Design the body of a coolant quick-disconnect plug, 10.3 bar, 50,000 a year. The shop can't weld. Depths run from the tip, in mm.

Outside: nose 6.65 ±0.025 to 11; 35° ramp to an 11 collar ending at 14.8; latch groove, root 6.7, 15.4 to 18.5, at least 24 HRC, pulled with 100 N. Port face at 28.5, G 1/8 thread beyond. Spanner 12.7, 9 N m. A pressed-on ring, 14.3/11.6 across, 2.3 high, ends at the port face round a 9 × 1.5 O-ring needing 20% squeeze.

Inside: a sliding valve, 5.15 across from 6.4 to 14.5 when shut, moves back 8. Its 45° shoulder is 5 across at 3.6. Its seal, 4.05 across, lies between 0.6 and 1.7 and closes a 3.73 mouth. A 4.9 spring behind it pushes with up to 16 N on a 7.35 × 1.2 washer with 0.3 chamfers, front face at 33.7, to be retained.

The latch wants hardness and the washer wants holding without a weld, so I choose strain-hardened 304 bar, turned in two chuckings. A lip 0.35 mm thick is rolled 45° onto the washer's chamfer once the valve is in; free-cutting 303 could crack there.

The mouth is straight for about 2 mm, then a 15° entry opens to about 4.3 mm, wider than the seal, and leads it back in. A 45° stop follows. One plain 5.2 mm chamber guides valve and spring. It is reamed from behind into a 5.3 mm run-out that ends ahead of the valve's guide.

The pilot is 11.63 mm across for a press fit and 1.1 mm long, which leaves the O-ring 1.2 mm of height. The 8.3 mm neck doubles as thread relief. Its 32.9 mm² carries 9 / (0.2 × 0.00973) = 4.6 kN at 141 MPa. The hexagon's flats are milled, because the skirt below needs to be round and 14.1 mm across.

CAD program (CadQuery, mm):

```python
"""Body. The body with its lip rolled over the spring seat, or as turned, with the lip still standing."""

from math import cos, radians, sin, tan
import cadquery as cq

NOSE_D, NOSE_L, RAMP_ANGLE = 6.65, 11, 35
LEAD_L, LEAD_ANGLE, TIP_R = 1.5, 10, 0.5
MOUTH_D = 3.73
MOUTH_L = 2.2
COLLAR_D, COLLAR_END_AT, FLANK_D = 11, 14.8, 9.4
GROOVE_D, GROOVE_AT, GROOVE_END_AT, GROOVE_R = 6.7, 15.4, 18.5, 0.8
SHOULDER_ANGLE, SHOULDER_R = 25, 0.5
HEX_AF, HEX_D, HEX_AT, HEX_H = 12.7, 14.3, 21.2, 2.6
HEX_CHAMFER_ANGLE, HEX_ROOT_R = 15, 0.7
SKIRT_D, SKIRT_END_AT, SEAM = 14.1, 26.2, 0.2
THREAD_D = 9.728
STUD_END_AT, STUD_CHAMFER = 34.3, 0.6
NECK_D, NECK_END_AT = 8.3, 29.4
RING_H = 2.3
RING_BORE = 11.6
RING_TIGHT = 0.03
PILOT_LEAD_L, PILOT_LEAD_ANGLE = 0.25, 15
GLAND_H = 1.2
CHAMBER_D = 5.2
CHAMBER_LEAD = 0.2
ENTRY_D, ENTRY_ANGLE, ENTRY_R = 4.3, 15, 1  # leads the poppet's seal into the mouth
RELIEF_D, RELIEF_END_AT = 5.3, 4.8  # run-out for the chamber's reamer
SEAT_L, SEAT_CHAMFER = 1.2, 0.3
LIP_D, LIP_BEND_AT = 8.1, 34.6  # the band at the stud's end is a lip, rolled over the spring seat
LIP_WALL, LIP_H = 0.35, 0.85  # as turned
PLAY = 0.05  # sliding fits, on the diameter
BREAK, ROOT_R, CORNER_R = 0.1, 0.15, 0.4  # broken edges, small and large inside corners
RAMP_END_AT = NOSE_L + (COLLAR_D - NOSE_D) / 2 / tan(radians(RAMP_ANGLE))
HEX_END_AT = HEX_AT + HEX_H
SHOULDER_AT = GROOVE_END_AT + (COLLAR_D - GROOVE_D) / 2 * tan(radians(SHOULDER_ANGLE))
PILOT_D = RING_BORE + RING_TIGHT
PORT_AT = SKIRT_END_AT + RING_H
NECK_AT = PORT_AT - GLAND_H
THREAD_AT = NECK_END_AT + (THREAD_D - NECK_D) / 2
STUD_END_D = THREAD_D - 2 * STUD_CHAMFER
ENTRY_END_AT = MOUTH_L + (ENTRY_D - MOUTH_D) / 2 / tan(radians(ENTRY_ANGLE))
SEAT_BORE = LIP_D - 2 * LIP_WALL
SEAT_D = SEAT_BORE - PLAY
SEAT_FACE_D = SEAT_D - 2 * SEAT_CHAMFER
SEAT_END_AT = LIP_BEND_AT + (SEAT_BORE - SEAT_FACE_D) / 2
SEAT_AT = SEAT_END_AT - SEAT_L
LIP_TIP = LIP_WALL * sin(radians(45))
LENGTH = SEAT_END_AT + LIP_TIP


def stop_at(d):
    """How far behind the tip the valve's 45 degree stop has the diameter d."""
    return ENTRY_END_AT + (d - ENTRY_D) / 2


def half_section(*corners):
    """A half section to revolve about Z, from (diameter, depth) or (diameter, depth, corner radius)."""
    points = [(d / 2, -depth) for d, depth, *_ in corners]
    section = cq.Sketch().polygon(points + points[:1])
    for d, depth, *radius in corners:
        if radius:
            corner = cq.selectors.NearestToPointSelector((d / 2, -depth, 0))
            section.reset().vertices(corner).fillet(*radius)
    return cq.Workplane("XZ").placeSketch(section.reset())


rolled = True

body = half_section(
    (0, 0),
    (NOSE_D - 2 * LEAD_L * tan(radians(LEAD_ANGLE)), 0, TIP_R),  # lead-in for the socket's seal
    (NOSE_D, LEAD_L),
    (NOSE_D, NOSE_L, CORNER_R),
    (COLLAR_D, RAMP_END_AT),  # collar
    (COLLAR_D, COLLAR_END_AT),
    (FLANK_D, GROOVE_AT),
    (GROOVE_D, GROOVE_AT, GROOVE_R),  # locking groove
    (GROOVE_D, GROOVE_END_AT, GROOVE_R),
    (COLLAR_D, SHOULDER_AT, SHOULDER_R),
    (COLLAR_D, HEX_AT, HEX_ROOT_R),
    (HEX_AF, HEX_AT),  # blank of the hexagon
    (HEX_D, HEX_AT + (HEX_D - HEX_AF) / 2 * tan(radians(HEX_CHAMFER_ANGLE))),
    (HEX_D, HEX_END_AT - (HEX_D - SKIRT_D) / 2),
    (SKIRT_D, HEX_END_AT),  # skirt
    (SKIRT_D, SKIRT_END_AT - SEAM),
    (SKIRT_D - 2 * SEAM, SKIRT_END_AT),
    (PILOT_D, SKIRT_END_AT, ROOT_R),  # pilot for the retaining ring
    (PILOT_D, NECK_AT - PILOT_LEAD_L),
    (PILOT_D - 2 * PILOT_LEAD_L * tan(radians(PILOT_LEAD_ANGLE)), NECK_AT),
    (NECK_D, NECK_AT, CORNER_R),  # neck for the port seal, and thread relief
    (NECK_D, NECK_END_AT, CORNER_R),
    (THREAD_D, THREAD_AT),  # G 1/8 A
    (THREAD_D, STUD_END_AT - STUD_CHAMFER),
    (STUD_END_D, STUD_END_AT),
    (0, STUD_END_AT)).revolve(360, (0, 0, 0), (0, 1, 0))

flats = (  # spanner flats
    cq.Workplane("XY", origin=(0, 0, -HEX_AT))
    .circle(HEX_D)
    .polygon(6, HEX_AF / cos(radians(30)))
    .extrude(-HEX_H)
)
body = body.cut(flats)

bore = half_section(
    (0, 0),
    (MOUTH_D + 2 * BREAK, 0),  # mouth
    (MOUTH_D, BREAK),
    (MOUTH_D, MOUTH_L, ENTRY_R),  # entry for the seal
    (ENTRY_D, ENTRY_END_AT, CORNER_R),  # stop
    (RELIEF_D, stop_at(RELIEF_D)),
    (RELIEF_D, RELIEF_END_AT),
    (CHAMBER_D, RELIEF_END_AT),  # one plain chamber guides poppet and spring
    (CHAMBER_D, SEAT_AT - CHAMBER_LEAD),
    (CHAMBER_D + 2 * CHAMBER_LEAD, SEAT_AT),  # step for the spring seat
    (SEAT_BORE, SEAT_AT, ROOT_R),
    (SEAT_BORE, STUD_END_AT),
    (0, STUD_END_AT)).revolve(360, (0, 0, 0), (0, 1, 0))
body = body.cut(bore)

if rolled:  # bent 45 degrees onto the seat's chamfer
    lip = [(LIP_D, LIP_BEND_AT + LIP_WALL * tan(radians(45 / 2)), 2 * LIP_WALL), (SEAT_FACE_D + 2 * LIP_TIP, LENGTH),
           (SEAT_FACE_D, SEAT_END_AT), (SEAT_BORE, LIP_BEND_AT, LIP_WALL)]
else:
    lip = [(LIP_D, STUD_END_AT + LIP_H), (SEAT_BORE, STUD_END_AT + LIP_H)]
body = body.union(
    half_section((SEAT_BORE, STUD_END_AT - ROOT_R), (STUD_END_D, STUD_END_AT), (LIP_D, STUD_END_AT, ROOT_R), *lip)
    .revolve(360, (0, 0, 0), (0, 1, 0))
)

result = body
```
